The rear axle of a mowing robot steers and rolls freely. This part hangs under the steering pin and carries the roll pivot. Heights are above the axle's centre.

- Steering pin, above: a 34 mm foot with a 13.95 mm spigot, 4 mm long, and four M4 threads on a 26 mm circle.
- Roll pivot: two 10 mm shoulder pins in line fore and aft, at 36 mm, in a clamp 62 mm long. Flanged bushes, 12 mm outside, have 1 mm flanges inside; 0.5 mm of play a side.
- The clamp's ears reach 42 mm aft. They are 10 mm high at the tips and rise towards the clamp, to 16 mm at the leg's inner face.
- Roll stops: two studs with M4 threads, 22 mm to each side, 21 mm tall with shim, crowned to 20 mm radius. They meet the 50.8 mm axle tube at 12°.
- Steering stops: fixed 13 mm heads, 39.8 mm to each side, 50 to 58 mm high, to act at 30°.
- Load: 900 N on one roll stop.
- Mud. 100 a year.

The part is a U of 4.76 mm 304 stainless, laser-cut and folded twice: strong enough without welds, and safe in mud.

The stops set its sizes. To meet the tube at 12° the top's underside lies at 36 + 9.4/cos 12° + 22 × tan 12° + 1 = 51.3 mm. For 30° of steering its edges must lie 39.8 × cos 30° − 6.5 = 28 mm from the axis, so it is 56 mm wide, and the edges themselves meet the heads.

The legs stand 65 mm apart: 62 for the clamp, 2 for the bush flanges and 1 for play. They end 14 mm below the pins, 6 mm above the clamp's ears, which leaves about 5 mm at full roll. The two 12 mm eyes are reamed in line after folding, because bends alone would not align them.

A roll stop stands 5 mm outside the pin's foot. Its 900 N bends a 30 mm strip of the top to about 40 MPa.

The part in FreeCAD (millimetres):

```python
"""Yoke."""

import math

import FreeCAD as App
import Part
from FreeCAD import Vector

DOWN = Vector(0, 0, -1)
AFT = Vector(0, 1, 0)
SIDES = (1, -1)


def ring(pcd, count, start=0):
    """Places on a bolt circle."""
    turns = [math.radians(start + 360 * k / count) for k in range(count)]
    return [(pcd / 2 * math.cos(a), pcd / 2 * math.sin(a)) for a in turns]


def both(half):
    """A half outline with its mirror image."""
    return [*half, *[(-u, v) for u, v in reversed(half)]]


ROLL_LIMIT = 12
THICK_PLATE = 4.76
THICK_BEND_R = 6
TUBE_D = 50.8
CLAMP_HALF = 31
ROLL_Z = 36
BUFFER_H = 20
BUFFER_CROWN = 20
BUFFER_X = 22
BUFFER_SHIM = 1
YOKE_HALF, YOKE_EYE, YOKE_PLAY = 28, 14, 0.5
YOKE_GAP = CLAMP_HALF + YOKE_PLAY + 1
YOKE_UNDER = ROLL_Z + (TUBE_D / 2 + BUFFER_CROWN - ROLL_Z) / math.cos(math.radians(ROLL_LIMIT)) + BUFFER_X * math.tan(math.radians(ROLL_LIMIT)) - BUFFER_CROWN + BUFFER_H + BUFFER_SHIM
YOKE_SCREWS = ring(26, 4, 45)


def drilled(holes):
    """What drills take away, from holes (at, along, d, depth)."""
    return [Part.makeCylinder(d / 2, depth + 2, at - along, along) for at, along, d, depth in holes]


def rounded_block(half_width, top, radius):
    """A block from the leg ends up to top, with its two upper bends rounded."""
    bottom = ROLL_Z - YOKE_EYE
    block = Part.makeBox(2 * YOKE_HALF, 2 * half_width, top - bottom, Vector(-YOKE_HALF, -half_width, bottom))
    bends = [e for e in block.Edges if abs(e.CenterOfMass.x) < 1e-6 and e.CenterOfMass.z > top - 1e-3 and abs(e.CenterOfMass.y) > 1]
    return block.makeFillet(radius, bends)


YOKE_HOLES = [
    (Vector(0, -YOKE_GAP - THICK_PLATE, ROLL_Z), AFT, 12, 2 * (YOKE_GAP + THICK_PLATE)),
    (Vector(0, 0, YOKE_UNDER + THICK_PLATE), DOWN, 14, THICK_PLATE),
]
YOKE_HOLES += [(Vector(s * BUFFER_X, 0, YOKE_UNDER + THICK_PLATE), DOWN, 4, THICK_PLATE) for s in SIDES]
YOKE_HOLES += [(Vector(x, y, YOKE_UNDER + THICK_PLATE), DOWN, 4.5, THICK_PLATE) for x, y in YOKE_SCREWS]

# Bent sheet
outside = rounded_block(YOKE_GAP + THICK_PLATE, YOKE_UNDER + THICK_PLATE, THICK_BEND_R + THICK_PLATE)
inside = rounded_block(YOKE_GAP, YOKE_UNDER, THICK_BEND_R)
yoke = outside.cut(inside)

# Outline of the legs
corners = both([(10, ROLL_Z - YOKE_EYE), (YOKE_HALF, ROLL_Z - 4), (YOKE_HALF, 60)])
points = [Vector(x, -60, z) for x, z in corners]
legs = Part.Face(Part.makePolygon(points + points[:1])).extrude(Vector(0, 120, 0))
legs = legs.makeFillet(10, [e for e in legs.Edges if abs(e.CenterOfMass.y) < 1e-6 and e.CenterOfMass.z < ROLL_Z])
yoke = yoke.common(legs)

yoke = yoke.cut(drilled(YOKE_HOLES))

result = yoke.removeSplitter()
Part.show(result)
```
